160 a year, on average four to a truck.

- A lift mast is screwed at its upper end to a beam on the cabinet. Packing between the two sets the mast plumb fore and aft.
- The joint is 1.85 m above the mast's foot. Each half may need 0 to 8 mm.
- Both faces are 100 mm high. Each half has two M12 screws, 70 mm apart, at mid-height.
- The screws are only slackened for this, not taken out. The gap can be reached from above only.
- At full load the mast pulls on the joint with about 4 kN, away from the beam, so the packing feels just the screws' clamping.
- Dry hall; the packing is not painted.

The packing has to go in past screws that stay in place, and from above. So the shim has two slots, open at its lower edge, and drops over both screws like a comb. The slots are 13.5 mm wide, 70 mm apart, and end just above mid-height, where the shim hangs on the screws while they are slack.

It is 120 x 100 mm: as high as the joint, with 25 mm of sheet outside each screw's centre, so the clamping force has a broad seat.

Each is 2 mm thick, and four make up the 8 mm. One shim on both halves moves the mast by 2 / 1.85 = 1.1 mm a metre, fine enough for setting it plumb.

Galvanised sheet is laser-cut and used as it comes. The outer corners have a 4 mm radius, for the fitter's hands.

CAD program (CadQuery, mm):

```python
"""Tie shim. It drops over two slack screws."""

import cadquery as cq

TIE_H, TIE_SCREWS = 100, [(x, 0) for x in (-140, -70, 70, 140)]
TIE_SHIM_T = 2
CLEAR = {3: 3.4, 4: 4.5, 5: 5.5, 6: 6.6, 8: 9, 10: 11, 12: 13.5, 16: 17.5}  # ISO 273 clearance holes

TIE_PITCH = TIE_SCREWS[3][0] - TIE_SCREWS[2][0]

half = CLEAR[12] / 2
slots = (
    cq.Workplane("XZ")
    .pushPoints([(x, (half - TIE_H) / 2) for x in (-TIE_PITCH / 2, TIE_PITCH / 2)])
    .box(2 * half, TIE_H + half, TIE_SHIM_T)
    .edges("|Y")
    .fillet(5)
)
shim = (
    cq.Workplane("XZ")
    .box(TIE_PITCH + 50, TIE_H, TIE_SHIM_T)
    .edges("|Y")
    .fillet(4)
    .cut(slots)
)

result = shim
```
